The cold chamber of a benchtop centrifuge runs on R134a. This line throttles the liquid between the filter drier and the evaporator. Positions are in mm from the rotor axis at bench level: x right, y rearward, z up.
- Inlet: copper drier socket, 2.1 bore, 8 deep, mouth at (294, 243, 246), facing +x.
- Outlet: copper reducer socket, 2.1 bore, 8 deep, mouth at (225, -35, 288), facing +x.
- Support: only the lagged suction pipe can carry the line. It is 25 across and runs straight along y from 68 to 178, at x 251, z 274. It rocks slightly with the compressor, while both sockets stand still.
- Stay below the deck, at z 303.
- Pressure: 18 bar, gas-tight for life.
- Duty: a 350 W compressor; the flow is settled by test.
- Quantity: 600 a year.

Throttling needs a long, narrow bore, and the only support is 110 mm of straight pipe. So most of the length is wound round that pipe. Fifteen turns at a mean diameter of 27 mm take 15 x π x 27 = 1,270 mm of tube in 97.5 mm of pipe. With the two leads the line is about 1.6 m long.

The tube is copper, 2 mm outside and 1 mm inside. It brazes to the copper sockets and enters their 2.1 mm bores with 0.1 mm to spare. Pressure hardly loads it: 1.8 MPa x 1 / (2 x 0.5) = 1.8 MPa in the wall.

About 150 mm of free tube at each end lets the wound part rock with the pipe while the sockets stand still. The bends in these leads have a radius of 10 mm, five tube diameters, so the bore stays open.

Whether 1.6 m of 1 mm bore passes the right flow has to be tested on the charged circuit.

The part in CadQuery (millimetres):

```python
"""Capillary."""

import cadquery as cq

X, Y, Z = cq.Vector(1, 0, 0), cq.Vector(0, 1, 0), cq.Vector(0, 0, 1)
CAPILLARY_D = 2
SOCKET = 8
COIL_Z = 178
COIL_TURNS = 5
COIL_PITCH = 22
COIL_TOP = COIL_Z + COIL_TURNS * COIL_PITCH
SUCTION_TOP = 274
DRIER_Z = 246
SUCTION = (251, 48)
WRAP_TURNS, WRAP_PITCH, WRAP_Y, CAPILLARY_BEND = 15, 6.5, 174, 10  # the capillary is wound on the lagged suction line, which carries it
LAGGING_D = 25
DRIER_Y = 243
DRIER_X = 214
DRIER_L = 80
REDUCER_X, REDUCER_Y, REDUCER_L = 205, -35, 20


def bent(start, heading, toward, moves, d, wall):
    """Tube through the bender's moves: ("FEED", length), ("TURN", angle), ("BEND", angle, radius[, pitch])."""
    section = cq.Face.makeFromWires(
        cq.Wire.makeCircle(d / 2, cq.Vector(), Z),
        [cq.Wire.makeCircle(d / 2 - wall, cq.Vector(), Z)],
    )
    here = cq.Location(cq.Plane(start, toward, heading))
    first, lengths = section.moved(here), []
    for word, amount, radius, pitch in ((*move, 0, 0)[:4] for move in moves):
        if word == "FEED":
            lengths.append(cq.Solid.extrudeLinear(section, Z * amount).moved(here))
            here = here * cq.Location(Z * amount)
        elif word == "TURN":
            here = here * cq.Location(cq.Vector(), Z, amount)
        else:
            centre = X * radius
            if pitch:
                helix = cq.Wire.makeHelix(pitch, pitch, radius).moved(cq.Location(cq.Plane(centre, -X, Y)))
                turn = cq.Solid.sweep(section, helix, isFrenet=True)
                lengths += [turn.moved(here * cq.Location(Y * (k * pitch))) for k in range(amount // 360)]
            else:
                lengths.append(cq.Solid.revolve(section, amount, centre, centre + Y).moved(here))
            rise = Y * (pitch * amount / 360)
            here = here * cq.Location(centre + rise) * cq.Location(cq.Vector(), Y, amount) * cq.Location(-centre)
    walls = [face for length in lengths for face in length.Faces() if face.Area() > 1.01 * section.Area()]
    return cq.Solid.makeSolid(cq.Shell.makeShell([first, *walls, section.moved(here)])).fix()


WRAP_R, DRIER_END = (LAGGING_D + CAPILLARY_D) / 2, DRIER_X + DRIER_L - SOCKET
WRAP_X, ELBOW = SUCTION[0] + WRAP_R, ("BEND", 90, CAPILLARY_BEND)
CAPILLARY = ((DRIER_END, DRIER_Y, DRIER_Z), X, -Y,
             [("FEED", 20), ("BEND", 180, CAPILLARY_BEND), ("FEED", DRIER_END + 20 - WRAP_X - CAPILLARY_BEND), ("TURN", 180), ELBOW, ("FEED", DRIER_Y - 4 * CAPILLARY_BEND - WRAP_Y), ("TURN", 90), ELBOW,
              ("FEED", SUCTION_TOP - DRIER_Z - CAPILLARY_BEND), ("TURN", 90), ("BEND", 360 * WRAP_TURNS, WRAP_R, WRAP_PITCH), ("FEED", COIL_TOP - SUCTION_TOP - CAPILLARY_BEND), ("TURN", 90), ELBOW,
              ("FEED", WRAP_Y - WRAP_TURNS * WRAP_PITCH - REDUCER_Y - 2 * CAPILLARY_BEND), ("TURN", -90), ELBOW, ("FEED", WRAP_X - CAPILLARY_BEND - REDUCER_X - REDUCER_L + SOCKET)], CAPILLARY_D, 0.5)

result = cq.Workplane(obj=bent(*CAPILLARY))
```
